- The fixed shaft of a snap-action hinge, on which a drone's propeller guard folds by 97° or 110°.
- Datum: the shoulder in the turning knuckle, s along the axis.
- Toward −s: a spring case bored 2.08 ends at s −9.4 and is kept on by a DIN 6799 clip, size 1.5. The drone's body has a 2.1 mm socket from s −9.95 to −12.0.
- Toward +s: the knuckle's counterbore, 5.98 across and 1.0 deep; then a plastic slot, 2.04 wide and 3.1 high, that ends at s +6.5 and must keep the shaft from turning.
- A sliding cam, 4.4 across, presses from the −s side with 18 to 34 N. It has two lobes 1.35 high, with 2° crests and 68° flanks.
- The knuckle has a notch out to radius 4.5, for a stop that points down, along the slot's height. The sliding cam's crests come into line with that height 48° into the fold.
- Side load 20 N, supports about 14 mm apart. Greased, folded daily.
- 2,000,000 a year.

Taken as a beam with 20 N in the middle, the 2 mm pin sees 20 × 14 / 4 = 70 N·mm, or 89 MPa. Strength is no problem; wear on the narrow cam crests is. So the shaft is 420 stainless steel, hardened to 50 HRC.

Helical flanks, a one-sided dog and two flats can't all be turned. Metal injection moulding gives them in one piece, and two million a year pays back the tool. It parts at the disc, and two slides form the clip's groove.

The disc is 5.9 mm across and 1 mm thick. Two lobes on its pin side match the sliding cam, and a dog 2 mm wide reaches into the knuckle's notch, to 4.4 mm from the axis. Beyond the disc a 3 mm end with flats 2 mm apart fills the slot. The 1.5 mm groove lies right beside the body's socket, where bending is small. The pin's tip is chamfered to find its socket.

The part in build123d (millimetres):

```python
"""Hinge shaft. z runs along the axis toward +s; the brief's datum, s = 0, lies at z = 5, not at SHOULDER."""

from functools import cache
from build123d import *

CASE_D = 5.9
CASE_ENDS = (-4.4, 5.05)
CAM_D = 4.4
CAM_LIFT = 1.35
CAM_TOP = 1
CAM_RAMP = 68
DISC_FACE = 5.1
DISC_BACK = 6.1
DOG = (2, 4.4)
SHAFT_D, SHAFT_FLATS, SHAFT_END, SHOULDER, PIN_D, PIN_LENGTH = 3, 2, 11.4, -4.9, 2, 2
CLIP = (1.5, 4, 0.4)  # DIN 6799 E-clip: groove, outside, thickness
CLIP_AT = CASE_ENDS[0] - CLIP[2] - 0.01
CUT, KEEP = Mode.SUBTRACT, Mode.INTERSECT


def block(x0, x1, y0, y1, z0, z1):
    return Solid.make_box(abs(x1 - x0), abs(y1 - y0), abs(z1 - z0), Plane((min(x0, x1), min(y0, y1), min(z0, z1))))


def rod(plane, d, start, end):
    return Solid.make_cylinder(d / 2, end - start, plane.offset(start))


def with_flats(d, flats, start, end):
    """A round bar along z with two flats that face along x."""
    return rod(Plane.XY, d, start, end) & block(-flats / 2, flats / 2, -d, d, start, end)


@cache
def cam_lobes():
    """Two lobes with a narrow crest and helical flanks, standing on z = 0."""
    def section(angle, height):
        return Rot(0, 0, angle) * Wire.make_polygon([(0, 0.6, -0.3), (0, 3, -0.3), (0, 3, height), (0, 0.6, height)])
    with BuildPart() as lobe:
        add(Solid.make_loft([section(way * CAM_TOP, CAM_LIFT) for way in (1, -1)], True))
        add([Solid.make_loft([section(way * (CAM_TOP + CAM_RAMP * k / 8), CAM_LIFT * (1 - k / 8)) for k in range(9)]) for way in (1, -1)])
        add(rod(Plane.XY, CAM_D, -1, 2), mode=KEEP)
    return [lobe.solid(), Rot(0, 0, 180) * lobe.solid()]


@cache
def make_hinge_shaft():
    """Pin with the clip's groove, cam disc with its dog, and keyed end."""
    with BuildPart() as shaft:
        add(rod(Plane.XY, PIN_D, SHOULDER - PIN_LENGTH, DISC_FACE))
        chamfer(shaft.edges().sort_by(Axis.Z)[0], 0.3)
        add(rod(Plane.XY, CLIP[1], CLIP_AT - 0.01, CLIP_AT + CLIP[2] + 0.04) - rod(Plane.XY, CLIP[0], -9, 0), mode=CUT)
        add([rod(Plane.XY, CASE_D, DISC_FACE, DISC_BACK), with_flats(2 * DOG[1], DOG[0], DISC_FACE, DISC_BACK) & block(-9, 9, 0, 9, 0, 9)])
        add([Pos(0, 0, DISC_FACE) * Rot(180, 0, 0) * lobe for lobe in cam_lobes()])
        add(with_flats(SHAFT_D, SHAFT_FLATS, DISC_BACK, SHAFT_END))
    return shaft.part


result = make_hinge_shaft()
```
